This part cushions the outward stop of a small air cylinder and travels with its piston. Take the piston's flat front face as datum. A 3.95 mm rod runs forward from it through the part. The end of the front cover waits 21.5 mm ahead: a flat ring from 6.35 to 9.4 mm in diameter, with air entering inside it round the rod. The travel must come out between 20 and 21 mm. Everything runs in a 10 mm bore that the part must not rub, at up to 800 mm/s. A stop brings 0.035 J while 55 N of air force still pushes. On the return stroke, air must reach the full piston face at once. Temperature is -20 to 70 °C, and 100,000 are wanted per year.

The travel sets the thickness: 21.5 less 1 mm leaves 20.5 mm, the middle of the allowed band.

TPU takes repeated blows and stretches. The hole is moulded at 3.7 mm, so the ring grips the 3.95 mm rod and needs no groove or glue. The outside is 9.3 mm. It covers most of the cover's ring, and leaves 0.35 mm a side to the bore for stretching and bulging. I estimate that it gives 0.3 to 0.4 mm at 0.035 J, which has to be tested.

The striking face has two radial vents, 1.6 mm wide and 0.3 mm deep. They lead air from round the rod to the piston's rim when the ring lies against the cover. A 0.2 mm chamfer runs round the outer edge of that face.

The part in CadQuery (millimetres):

```python
"""Front bumper. Drawn free; it is stretched onto the shank and lies against the piston."""

import cadquery as cq

FRONT_BUMPER_OD, FRONT_BUMPER_ID, FRONT_BUMPER = 9.3, 3.7, 1
BUMPER_CHAMFER = 0.2
VENT_COUNT, VENT_WIDTH, VENT_DEPTH = 2, 1.6, 0.3  # air reaches the whole piston at the stops
outer = FRONT_BUMPER_OD
inner = FRONT_BUMPER_ID
height = FRONT_BUMPER

result = (
    cq.Workplane("XY")
    .circle(outer / 2)
    .circle(inner / 2)
    .extrude(height)
    .faces(">Z")
    .edges(cq.selectors.RadiusNthSelector(-1))
    .chamfer(BUMPER_CHAMFER)
    .faces(">Z")
    .workplane(origin=(0, 0, height))
    .polarArray((outer + inner) / 4, 90, 360, VENT_COUNT)
    .rect(outer / 2, VENT_WIDTH)
    .cutBlind(-VENT_DEPTH)
)
```
